We need a nut that turns a crank screw's rotation into lift, in a trailer jack. The datum is the upper end of the square leg, on which the nut sits: 57.15 mm outside, 51.15 mm inside. The housing round the leg is 58.1 mm clear. The screw is Tr24 x 4, left-hand. Load: 31.1 kN while turning, 35.6 kN at rest, and 94 N·m that must go into the leg.

Wound in, a 40 mm collar on the screw lands 10 mm above the datum with 22 kN; a weld bead 28 mm across stands 3 mm below the collar. Wound out, a 36 mm long cross pin meets the nut's lower end, 65 mm below the datum. A grease nipple in the housing faces a point 5 mm above the datum when wound in, and its grease must reach the thread. The leg must hang from the nut. Yearly need: 30,000.

Ductile iron runs well on a steel screw, and sand casting gives the square head and round barrel. The head is 55.5 mm square and 10 mm thick: it clears the housing by 1.3 mm a side and bears on the leg's end. Below it a 50.6 mm square spigot, 22 mm long, keys the nut in the leg. A groove 2 mm deep round the spigot lets the leg's walls be staked in, to hang from it.

The barrel is 42 mm across, with 1.5° of draft. About 64 mm of thread gives 16 turns, so 31.1 kN over 16 × 138 mm² is 14 MPa.

A cup in the head, 32 mm wide and 8.5 mm deep, clears the collar's weld bead and holds grease. A 6 mm port, 5 mm above the seat, fills it from the nipple, and its conical floor leads into the thread. Seat, spigot, groove and thread are machined in one set-up.

The part in CadQuery (millimetres):

```python
"""Lift nut. The square spigot keys it to the leg. Wound in, the port faces the nipple and fills the cup round the screw, whose floor is the thread's mouth."""

import cadquery as cq

OUTER_L = 508
HOUSING_Z = 55
NIPPLE_Z = 537
PLATE_Z = HOUSING_Z + OUTER_L
STAKE_D, STAKE_DEEP, STAKE_DOWN = 9, 2, 11
THREAD_D = 24
NUT_W, NUT_R, NUT_HEAD, NUT_EDGE, DRAFT = 55.5, 6, 10, 1.5, 1.5
SPIGOT_W, SPIGOT_R, SPIGOT_L, BARREL_D, BARREL_FILLET = 50.6, 4, 22, 42, 3
NUT_L = 75  # 16 turns of iron on steel under the cup: 14 MPa on the flanks at the rated lift
CUP_D, CUP_DEEP, CUP_POINT, PORT_D = 32, 8.5, 118, 6
THRUST_T = 6
BEARING_T = 15
BEARING_Z = PLATE_Z - BEARING_T
SHOULDER_Z = BEARING_Z - THRUST_T
SEAT_Z = SHOULDER_Z - NUT_HEAD  # wound in, the thrust washer stands on the nut's head


def rounded_square(w, r):
    return cq.Sketch().rect(w, w).vertices().fillet(r)


def nut_body(spigot_w=SPIGOT_W, spigot_draft=0, stock=0):
    """Head, square spigot and barrel; the seat lies at z = 0. The arguments allow for the raw casting, with stock under the seat and on the barrel's end; left at their defaults, as here, they give the finished body."""
    head = (
        cq.Workplane("XY", origin=(0, 0, -stock))
        .placeSketch(rounded_square(NUT_W, NUT_R))
        .extrude(NUT_HEAD + stock, taper=DRAFT)
        .faces(">Z").edges().fillet(NUT_EDGE)
    )
    spigot = (
        cq.Workplane("YX", origin=(0, 0, -stock))
        .placeSketch(rounded_square(spigot_w, SPIGOT_R + (spigot_w - SPIGOT_W) / 2))
        .extrude(SPIGOT_L - stock, taper=spigot_draft)
    )
    barrel = (
        cq.Workplane("YX", origin=(0, 0, -SPIGOT_L))
        .circle(BARREL_D / 2)
        .extrude(NUT_L - NUT_HEAD - SPIGOT_L + stock, taper=DRAFT)
    )
    return (
        head.union(spigot).union(barrel)
        .faces("|Z").faces("<Z[-2]")
        .edges(cq.selectors.RadiusNthSelector(-1))
        .fillet(BARREL_FILLET)
    )


stake = (
    cq.Workplane("XY", origin=(0, 0, -STAKE_DOWN))
    .rect(NUT_W, NUT_W)
    .extrude(STAKE_D / 2, both=True)
    .cut(
        cq.Workplane("XY", origin=(0, 0, -STAKE_DOWN))
        .placeSketch(rounded_square(SPIGOT_W - 2 * STAKE_DEEP, SPIGOT_R - STAKE_DEEP))
        .extrude(STAKE_D / 2, both=True)
    )
)

port = (
    cq.Workplane("YZ")
    .center(0, NIPPLE_Z - SEAT_Z)
    .circle(PORT_D / 2)
    .extrude(-NUT_W)
)

result = (
    nut_body()
    .cut(stake)
    .faces(">Z").workplane()
    .hole(CUP_D, CUP_DEEP)
    .copyWorkplane(cq.Workplane("XY", origin=(0, 0, NUT_HEAD - CUP_DEEP)))
    .cskHole(THREAD_D, CUP_D, CUP_POINT)
    .cut(port)
)
```
